A 1.4 t robot stands on four 100 mm square box legs, and this piece spreads one leg's load on a concrete floor and ties it down with two M20 anchors, one on each of the leg's two outward sides, 95 mm from the leg's axis. When the arm brakes at its peak of 11 kN m, an anchor is pulled with up to 4 kN, and a socket must fit over its nut beside the leg. The hall is dusty but dry, and 1,200 are needed a year.

The leg has to be joined all round and the anchors reached from above, so I make a flat plate of S235, laser-cut and welded under the leg. It reaches 60 mm from the leg's axis on the inner sides, which leaves a 10 mm ledge for the seam. Outward it reaches 135 mm, so the 22 mm anchor holes keep 29 mm of metal to the edge.

An anchor sits 45 mm from the leg's face. Its pull bends the plate with 4,000 × 45 = 180 N m. On a 120 mm wide strip, 19.05 mm thick, that is 180,000 / 7,260 = 25 MPa. The thickness is there for stiffness, so that the stand doesn't rock on its anchors. A diagonal edge joins the two anchor lugs and drops the outer corner, which carries nothing. All corners are rounded to 10 mm.

The model, in CadQuery:

```python
"""Stand foot."""

import cadquery as cq

PLATE_19 = 19.05
FOOT_IN, FOOT_OUT, ANCHOR_OUT = 60, 135, 95  # from a leg's middle: eight M20 anchors outside the legs take 4 kN each at the shoulder's peak

result = (
    cq.Workplane("XY")
    .polyline([(FOOT_IN, FOOT_IN), (-FOOT_OUT, FOOT_IN), (-FOOT_OUT, -FOOT_IN), (-FOOT_IN, -FOOT_OUT), (FOOT_IN, -FOOT_OUT)])
    .close()
    .extrude(PLATE_19)
    .edges("|Z")
    .fillet(10)
    .faces(">Z")
    .workplane(origin=(0, 0, 0))
    .pushPoints([(-ANCHOR_OUT, 0), (0, -ANCHOR_OUT)])
    .hole(22)
)
```
